Two round electrode sockets stand on the 1.5 mm steel deck of a titrator, where methanol and iodine get spilt, and a plate under their flanges must give the O-rings a flat, firm seat above the wet deck. With the midpoint between the sockets as datum, they stand 24 mm to either side; each has a 12 mm threaded shank with two flats 11 mm apart, facing left and right, an 18 mm flange with an O-ring 13 mm in bore, and 9 mm of length for plate, deck, a 0.5 mm washer and a 3 mm nut. The deck is flat for 22.3 mm behind the datum, a cell holder begins 27 mm in front of it, and 300 plates are needed a year.

The nuts clamp this plate hard, so it must not creep as a plastic one would. It is 1.5 mm steel, laser-cut, tumbled to take off the burr and powder-coated black.

Plate, deck, washer and nut add up to 1.5 + 1.5 + 0.5 + 3 = 6.5 mm of the 9 mm shank, so the nut has its full thread even over four coats of paint. The same 1.5 mm lifts the O-rings above a film of liquid on the deck.

The holes follow the shanks: 12.4 mm across, with flats 11.4 mm apart. They keep a socket from turning when its plug is screwed on. Powder coat, 0.06 to 0.1 mm on each wall, takes 0.12 to 0.2 mm of their 0.4 mm play and leaves at least 0.2 mm; cut with only 0.2 mm of play, a coated plate might not go over the shanks. The deck is coated too, so its designer is asked to cut its two holes to the same 12.4 mm, with flats 11.4 mm apart.

The outline is 98 x 44 mm with 2 mm corners. It stops 0.3 mm short of the deck's rear bend, so it lies flat, and 5 mm short of the cell holder.

CAD program (CadQuery, mm):

```python
"""Socket plate. Bedded on the deck in silicone, which fills the grain of the coat, and clamped hard by both sockets."""

import cadquery as cq

SHEET = 1.5
PLATE_W = 98
PLATE_L = 44
SOCKET_X, SOCKET_THREAD, SOCKET_FLATS, SOCKET_PLAY = 24, 12, 11, 0.4  # sealed GX12: two flats key it in plate and deck; powder coat takes up to 0.2 of the play


def keyed(height, play=0):
    """An electrode socket's shank, and with play its hole."""
    flats = cq.Workplane("XY").rect(SOCKET_FLATS + play, 2 * SOCKET_THREAD).extrude(height)
    return cq.Workplane("XY").circle((SOCKET_THREAD + play) / 2).extrude(height).intersect(flats)


plate = (
    cq.Workplane("XY")
    .box(PLATE_W, PLATE_L, SHEET, centered=(True, True, False))
    .edges("|Z")
    .fillet(2)
)
for x in (-SOCKET_X, SOCKET_X):
    plate = plate.cut(keyed(SHEET, SOCKET_PLAY).translate((x, 0, 0)))

result = plate
```
